Two ball casters hold up the front of a small robot car, and this part keeps one 10 mm acetal ball in place while it rolls freely in any direction, dry, on an indoor track. The ball's centre is 5 mm above the floor. The car's deck is 3 mm thick laser-cut acrylic with its underside 9 mm above the floor and a round 12.2 mm hole over the ball; lasting stress at the hole's edge would craze it. Pupils fit the caster from below without tools. Up to 20 N presses down on it, and the track has steps of 1 mm. We need 4,000 a year.

Everything here snaps, so I mould the cup in PP, which bends often without cracking.

The socket is 10.2 mm across and reaches 1.6 mm below the ball's centre. Its mouth is then 9.7 mm wide: the thin lip gives as the ball is pushed in, and keeps it when the car is lifted. The lip is still 3.4 mm above the floor, clear of the steps.

The load goes into a flange under the deck, 14 mm across and 1.2 mm thick. Only the caster's own weight pulls it down, so two small barbs are enough. They catch 0.2 mm over the hole's edge on top of the deck.

The body is 12 mm across, and the barbs sit 0.2 mm above the deck. That play means no lasting stress in the acrylic. Above the flange the wall is 0.9 mm thick and stands free of the socket, so it can flex inward while the barbs pass. I estimate about 35 N to push it in, to be tested. Openings in the flange let the mould form the barbs' undersides.

The part in CadQuery (millimetres):

```python
"""Caster cup. About the ball's centre. The wall stands free from the flange up, so that it gives as the barbs pass the plate."""

import math
import cadquery as cq

DRAFT, PIN_DRAFT = 1, 0.6
PLATE_T = 3
PLATE_TOP = 12
PLATE_Z = PLATE_TOP - PLATE_T
CUP_D = 12
CUP_WALL = 0.9
CUP_TOP = 16.3
BALL_D, BALL_PLAY, SOCKET_WALL, CUP_LIP, CUP_FLANGE_D, CUP_FLANGE_T = 10, 0.1, 0.8, 3.4, 14, 1.2
CUP_PLAY = 0.2  # across and along its hole: laser-cut acrylic crazes round a press fit
BARBS, BARB, BARB_W, BARB_H = 2, 0.2, 2.5, 3  # they go in with about 35 N and spring out over the plate
SOCKET_R = BALL_D / 2 + BALL_PLAY
CUP_SEAT, BARB_Z = PLATE_Z - BALL_D / 2, PLATE_TOP + CUP_PLAY - BALL_D / 2  # above the ball's centre


def barb_windows():
    """The openings in the cup's flange, up to the underside of each barb."""
    foot = CUP_SEAT - CUP_FLANGE_T
    return (
        cq.Workplane("XY", origin=(0, 0, foot))
        .polarArray(CUP_FLANGE_D / 2 - 0.2, 180 / BARBS, 360, BARBS)
        .rect(3, BARB_W + 1)
        .extrude(BARB_Z - foot, taper=4)
    )


def on_sphere(radius, z):
    """The profile point at height z on a sphere about the ball's centre."""
    return (math.sqrt(radius**2 - z**2), z)


r, dome, foot, top = CUP_D / 2, SOCKET_R + SOCKET_WALL, CUP_SEAT - CUP_FLANGE_T, CUP_TOP - BALL_D / 2
lean, tip = math.tan(math.radians(PIN_DRAFT)), (CUP_D + CUP_PLAY) / 2 + BARB
lip = CUP_LIP - BALL_D / 2

barb = (
    cq.Workplane("XZ")
    .polyline([(r - 0.4, BARB_Z), (tip, BARB_Z), (tip - 0.01, BARB_Z + 0.3), (r - 0.15, BARB_Z + BARB_H), (r - 0.4, BARB_Z + BARB_H)])
    .close()
    .revolve(360, (0, 0, 0), (0, 1, 0))
    .intersect(
        cq.Workplane("XY", origin=(0, 0, BARB_Z))
        .center(CUP_D / 2, 0)
        .rect(CUP_D, BARB_W)
        .extrude(BARB_H, taper=DRAFT)
    )
)

# under the barbs the wall is drafted the other way
lands = (
    cq.Workplane("XZ")
    .polyline([(r - CUP_WALL / 2, foot), (r, foot), (r + lean * (BARB_Z - foot), BARB_Z), (r - CUP_WALL / 2, BARB_Z)])
    .close()
    .revolve(360, (0, 0, 0), (0, 1, 0))
    .intersect(barb_windows())
)

flange = (
    cq.Workplane("XY", origin=(0, 0, foot))
    .circle(CUP_FLANGE_D / 2)
    .circle(r - CUP_WALL / 2)
    .extrude(CUP_FLANGE_T)
    .cut(barb_windows())
)

wall = (
    cq.Workplane("XZ")
    .moveTo(*on_sphere(SOCKET_R, lip))
    .lineTo(*on_sphere(dome, lip))
    .threePointArc(on_sphere(dome, lip / 2), (dome, 0))
    .lineTo(r, foot)
    .lineTo(r - lean * (top - foot), top)
    .lineTo(r - CUP_WALL + lean * (top - CUP_SEAT), top)
    .lineTo(r - CUP_WALL, CUP_SEAT)
    .lineTo(*on_sphere(dome, CUP_SEAT))
    .threePointArc(on_sphere(dome, (CUP_SEAT + dome) / 2), (0, dome))
    .lineTo(0, SOCKET_R)
    .threePointArc((SOCKET_R, 0), on_sphere(SOCKET_R, lip))
    .close()
    .revolve(360, (0, 0, 0), (0, 1, 0))
)

cup = flange.union(wall).union(lands)
for i in range(BARBS):
    cup = cup.union(barb.rotate((0, 0, 0), (0, 0, 1), (i + 0.5) * 360 / BARBS))

result = cup
```
